Inside each leg of a motion platform this plate joins three things: the servo motor, the tube round it and the coupling housing beyond. Datum: the motor's flange face, z toward the coupling.

- Motor: 100 mm square flange, its corners rounded to 130 mm across, spigot 95 mm and 3 high, four M6 screws on a 115 mm circle at 45°, reaching 15 mm past the face.
- Tube: 140 mm outside, ending at z = 0 with a pilot 135 mm wide and 3.5 long; six M6 threads on a 126 mm circle, 20° either side of 0°, 90° and 180°.
- Coupling housing: foot 104 mm wide at z = 15, with a spigot 60 mm wide and 4 long pointing at the motor; four M6 threads 40 mm from the axis, at 0°, 90°, 180° and 270°.

The leg's thrust passes through: 5 kN either way, and in an overrun 8 kN of pull or 11 kN of push. The coupling tolerates 0.06 mm between the shafts, with other fits still to share it. We build 60 a year.

Shaft alignment rules this part. Motor and coupling housing each centre in their own H6 bore, 95 and 60 mm. Both bores are open from the motor side, so one chucking can cut them on a common axis. The plate is turned from a 6061 slug, and the holes follow on the mill.

It is 15 mm thick between the two faces and 140 mm wide, flush with the tube. A 3 mm rim reaches over the tube's pilot with 0.2 mm of play, so the tube can't pull the motor off centre.

The 95 mm bore is 4 mm deep, 1 mm more than the spigot. The four coupling housing screws are sunk into its floor, because the motor's flange covers them. The six tube screws are sunk from the other face. The motor's screws take threads through the full 15 mm.

CAD program (CadQuery, mm):

```python
"""Motor plate."""

import math
import cadquery as cq

CLEAR = {5: 5.5, 6: 6.6, 8: 9, 10: 11, 12: 13.5, 16: 18}
CBORE = {5: (9.525, 5.5), 6: (11, 6.5), 8: (15, 8.5), 10: (17, 10.5)}  # diameter, depth
LEAD_IN = 0.5
TUBE_OD = 140
TUBE_PCD = 126
TUBE_SPIGOT = 4
TUBE_PILOT_D = 135
LID_PLAY = 0.2
MOUNT_T = 15
MOUNT_RIM = 3
MOUNT_HOLES = [(TUBE_PCD / 2 * math.cos(math.radians(a + b)), TUBE_PCD / 2 * math.sin(math.radians(a + b))) for a in (0, 90, 180) for b in (-20, 20)]
MOTOR_SPIGOT = 95
MOTOR_PCD = 115
MOTOR_HOLES = [(MOTOR_PCD / 2 * math.cos(math.radians(a)), MOTOR_PCD / 2 * math.sin(math.radians(a))) for a in range(45, 360, 90)]
NECK_SPIGOT = 60
NECK_HOLES = [(40, 0), (0, 40), (-40, 0), (0, -40)]


def corners(outside, inside=None):
    """The half section of a turned piece as (r, z). Both lists rise in z; a corner is (diameter, z) or (diameter, z, chamfer)."""
    ring = [*outside, *reversed(inside or [(0, outside[0][1]), (0, outside[-1][1])])]
    spots, points = [cq.Vector(c[0] / 2, c[1]) for c in ring], []
    for k, (corner, spot) in enumerate(zip(ring, spots)):
        near = (spots[k - 1], spots[(k + 1) % len(ring)])
        points += [spot + (n - spot).normalized() * corner[2] for n in near] if len(corner) > 2 else [spot]
    return [(p.x, p.y) for p in points]


MOUNT = ([(TUBE_OD, -MOUNT_RIM, LEAD_IN), (TUBE_OD, MOUNT_T, LEAD_IN)],
         [(TUBE_PILOT_D + LID_PLAY, -MOUNT_RIM, LEAD_IN), (TUBE_PILOT_D + LID_PLAY, 0), (MOTOR_SPIGOT, 0, LEAD_IN), (MOTOR_SPIGOT, TUBE_SPIGOT), (NECK_SPIGOT, TUBE_SPIGOT), (NECK_SPIGOT, MOUNT_T, LEAD_IN)])

TOP = cq.Workplane("XY", origin=(0, 0, MOUNT_T))
NECK_SEAT = cq.Workplane(cq.Plane(origin=(0, 0, TUBE_SPIGOT), xDir=(1, 0, 0), normal=(0, 0, -1)))

plate = (
    cq.Workplane("XZ")
    .polyline(corners(*MOUNT))
    .close()
    .revolve(360, (0, 0, 0), (0, 1, 0))
    .copyWorkplane(TOP)
    .pushPoints(MOUNT_HOLES)
    .cboreHole(CLEAR[6], *CBORE[6])
    .copyWorkplane(NECK_SEAT)
    .pushPoints(NECK_HOLES)
    .cboreHole(CLEAR[6], *CBORE[6])
    .copyWorkplane(TOP)
    .pushPoints(MOTOR_HOLES)
    .hole(6)
)

result = plate
```
